The hand holds a pasta machine's crank by this part, which must spin freely on a 7 mm steel rod. On the rod, two ears 9.4 mm across form the inner stop; a 9.5 mm head, whose inner face is 61.9 mm beyond the ears, forms the outer one. A loose washer, 12 mm across and 0.8 mm thick, runs at each stop. The outer end is closed by a separate plug of 17.5 mm diameter, pressed in 3 mm deep; it holds the outer bearing, whose face lies 3 mm inside the end. Ears, head and washers should not touch the hand. The hand pushes with up to 44 N, often floury or damp. One is needed per machine, 50,000 a year.

For a hand, 67 mm is long enough, and it suits the stops: with an inner bearing face 4.5 mm deep and the plug's 3 mm deep, 59.5 mm lies between them. Two washers bring this to 61.1 mm and leave 0.8 mm of float.

The inner bearing is a 3 mm web with a 7.3 mm bore. The recess in front of it takes the washer and most of the ears' length. Beyond the web the grip is hollow and widens toward the outer end, so that the core pulls out there; the 17.4 mm seat at the mouth grips the plug by 0.1 mm.

I mould it in ABS with walls of 2 to 2.4 mm between its ends. The ribs bring this to as much as 3.5 mm, and the 3 mm web is thicker than the wall around it, so shallow sink marks may show at both; they affect only the looks. The outside grows from 17.5 to 21 mm, which keeps the hand from sliding off the end. Eight ribs, 1.1 mm high, give hold to damp fingers. They start 21 mm from the inner end and widen outward with the taper.

The model, in FreeCAD:

```python
"""Grip."""

import FreeCAD as App
import Part
from FreeCAD import Vector

GRIP_L = 67
GRIP_MOUTH_D = 17.5
GRIP_D = 21
GRIP_WALL = 2
FLUTES = 8
FLUTE_SPAN = (21, 59)
FLUTE_W = 3.4
FLUTE_H = 1.1
GRIP_RECESS = 4.5
GRIP_WEB = 3
GRIP_BORE = 7.3
PLUG_SEAT = 3


def grip_r(z):
    return (GRIP_MOUTH_D + (GRIP_D - GRIP_MOUTH_D) * min(z / FLUTE_SPAN[1], 1)) / 2


def outer_rim(shape, z):
    circles = [
        e for e in shape.Edges
        if isinstance(e.Curve, Part.Circle) and abs(e.Curve.Center.z - z) < 1e-6
    ]
    return max(circles, key=lambda e: e.Curve.Radius)


def rib_section(z, width, radius=0.6):
    dx, dy = FLUTE_H - radius, width / 2 - radius
    corners = [
        Part.makeCircle(radius, Vector(grip_r(z) + sx * dx, sy * dy, z), Vector(0, 0, 1), start, start + 90)
        for sx, sy, start in ((1, 1, 0), (-1, 1, 90), (-1, -1, 180), (1, -1, 270))
    ]
    edges = []
    for i, corner in enumerate(corners):
        following = corners[(i + 1) % 4]
        edges += [corner, Part.makeLine(corner.Vertexes[-1].Point, following.Vertexes[0].Point)]
    return Part.Wire(edges)


GRIP_PLUG_D = GRIP_D - 2 * GRIP_WALL + 0.4

web, (first, last) = GRIP_RECESS + GRIP_WEB, FLUTE_SPAN
profile = [
    (grip_r(0) - 1.6, 0), (grip_r(0), 0), (grip_r(last), last), (grip_r(last) - 0.15, GRIP_L), (GRIP_PLUG_D / 2, GRIP_L),
    (GRIP_PLUG_D / 2, GRIP_L - PLUG_SEAT), (GRIP_PLUG_D / 2 - 0.5, GRIP_L - PLUG_SEAT), (grip_r(web) - GRIP_WALL, web),
    (GRIP_BORE / 2, web), (GRIP_BORE / 2, GRIP_RECESS), (grip_r(0) - 1.7, GRIP_RECESS),
]
outline = Part.makePolygon([Vector(r, 0, z) for r, z in profile + profile[:1]])
grip = Part.Face(outline).revolve(Vector(0, 0, 0), Vector(0, 0, 1), 360)
grip = grip.makeFillet(0.5, [outer_rim(grip, 0)])
grip = grip.makeFillet(1.2, [outer_rim(grip, GRIP_L)])

rib_sections = [rib_section(z, width) for z, width in ((first, FLUTE_W - 0.7), (last, FLUTE_W))]
rib = Part.makeLoft(rib_sections, True)
for i in range(FLUTES):
    grip = grip.fuse(rib.rotated(Vector(0, 0, 0), Vector(0, 0, 1), i * 360 / FLUTES))

result = grip
Part.show(result)
```
